- Covers a box of sealed lead-acid batteries under a craft's roof, and lets hydrogen out.
- Datum: centre of the box's floor, on the deck. The box is 600 × 800 mm and 150 mm high.
- M6 nuts sit in its short sides at ±200 mm, 140 mm up. Their heads stand out 1.5 mm.
- A frame welded inside the skirt, 24 mm above its lower edge, rests on the box's rim through a seal pressed to 4 mm. Until the screws are in, it alone keeps the lid off the live links.
- Batteries, fuses and links reach 260 mm up.
- Contents: 12 cells of 200 Ah. IEC 62485-2 asks for 27 cm² of outlet; the box has its own low inlets.
- Two people take the lid off for service, by two handles welded to its roof.
- Damp air, acid traces.
- 6 a year.

Hydrogen gathers at the highest point, so the lid has to be a deep hood with its openings close under the roof. I fold it from 1.5 mm 304 as an upturned pan. At this number the laser and the brake need no tool.

Inside it is 3 mm wider than the box and 5 mm longer. The heads of the nuts make the box 803 mm long, so a lid only 3 mm longer than the box would have no play, and would jam on them if folded even 0.5 mm short. At 808 mm outside and 805 mm inside, it has 1 mm of play at each end. I ask the designer of the frame and its seal to make both 2 mm longer too, 804.9 mm, so that the skirt still meets the frame for its weld. The skirt is 150 mm deep. It laps the box by 20 mm and puts the roof's underside 278 mm above the deck, 18 mm clear of the highest link.

Each long side has twelve slots of 6 × 50 mm, which begin 10 mm below the top. The 24 slots open 70 cm², over twice what is asked, and face two ways so that air can cross. At 6 mm wide they keep fingers and most tools off the poles. Four 6.6 mm holes near the rim pass the M6 screws.

The model, in build123d:

```python
"""Box lid, drawn roof down: z = 0 is its top, which lies 280 mm above the deck. The welds that shut its corners are left off.

Hydrogen leaves by 70 cm2 of slots right under its roof, whose upper ends lie above the poles and fuses; IEC 62485-2 asks for 27.
"""

from build123d import *

CLEAR = {3: 3.2, 4.2: 4.8, 6: 6.6, 6.3: 7, 8: 9, 10: 11, 12: 13.5, 16: 17.5}  # clearance holes
RIVET_NUTS = {"Net nut": (6, 20, 0), "Drop nut": (8, 24, 0), "Tie nut": (12, 32, 0), "Box nut": (6, 14, 1.5)}  # thread, length as set, head
BOX = (600, 800, 150)
BOX_T = 1.5
BOX_BEND = 2
BOX_CORNER_GAP = 0.2
LID_DEEP, LID_LAP, LID_PLAY, LID_SCREW_X = 150, 20, RIVET_NUTS["Box nut"][2], 200
LID_END_PLAY = 1  # at each end, between the skirt and the heads of the nuts
LID = (BOX[0] + 2 * (BOX_T + LID_PLAY), BOX[1] + 2 * (BOX_T + LID_PLAY + LID_END_PLAY), LID_DEEP)
HIGH_VENT_Z = 35
VENT = (6, 50)
VENT_PITCH = 40
VENTS = 12
VENT_Z = 85


def holes(points, diameter):
    """Round holes in the sketch that is open."""
    with Locations(*points):
        Circle(diameter / 2, mode=Mode.SUBTRACT)


LID_CUTS = [(wall, u, LID_DEEP - LID_LAP / 2, CLEAR[6]) for wall in (1, 3) for u in (-LID_SCREW_X, LID_SCREW_X)]
LOW_VENTS, HIGH_VENTS = [[(wall, (k - (VENTS - 1) / 2) * VENT_PITCH, z, VENT) for wall in (0, 2) for k in range(VENTS)] for z in (VENT_Z, HIGH_VENT_Z)]


def wall_cuts(cuts, wall):
    """Holes and vent slots of one wall, in the sketch that is open."""
    for side, u, z, size in cuts:
        if side == wall and isinstance(size, tuple):
            with Locations((u, z)):
                SlotOverall(size[1], size[0], rotation=90, mode=Mode.SUBTRACT)
        elif side == wall:
            holes([(u, z)], size)


size = LID
cuts = LID_CUTS + HIGH_VENTS
floor_holes = ()

bend = BOX_BEND + BOX_T
with BuildPart() as pan:
    with BuildSketch():
        Rectangle(size[0] - 2 * bend, size[1] - 2 * bend)
        for xy, diameter in floor_holes:
            holes([xy], diameter)
    extrude(amount=BOX_T)
    for wall in range(4):
        out, wide, turn = size[wall % 2] / 2, size[1 - wall % 2], Rot(0, 0, 90 * wall)
        with BuildSketch(Plane(turn * Plane.XZ.location)):
            with Locations((out - bend, bend)):
                Circle(bend)
                Circle(BOX_BEND, mode=Mode.SUBTRACT)
                Rectangle(bend, bend, align=(Align.MIN, Align.MAX), mode=Mode.INTERSECT)
        extrude(amount=wide / 2 - bend, both=True)
        with BuildSketch(Plane(turn * Plane.YZ.offset(out).location)):
            with Locations((0, bend)):
                Rectangle(wide - 2 * (BOX_T + BOX_CORNER_GAP), size[2] - bend, align=(Align.CENTER, Align.MIN))
            wall_cuts(cuts, wall)
        extrude(amount=-BOX_T)

result = pan.part
```
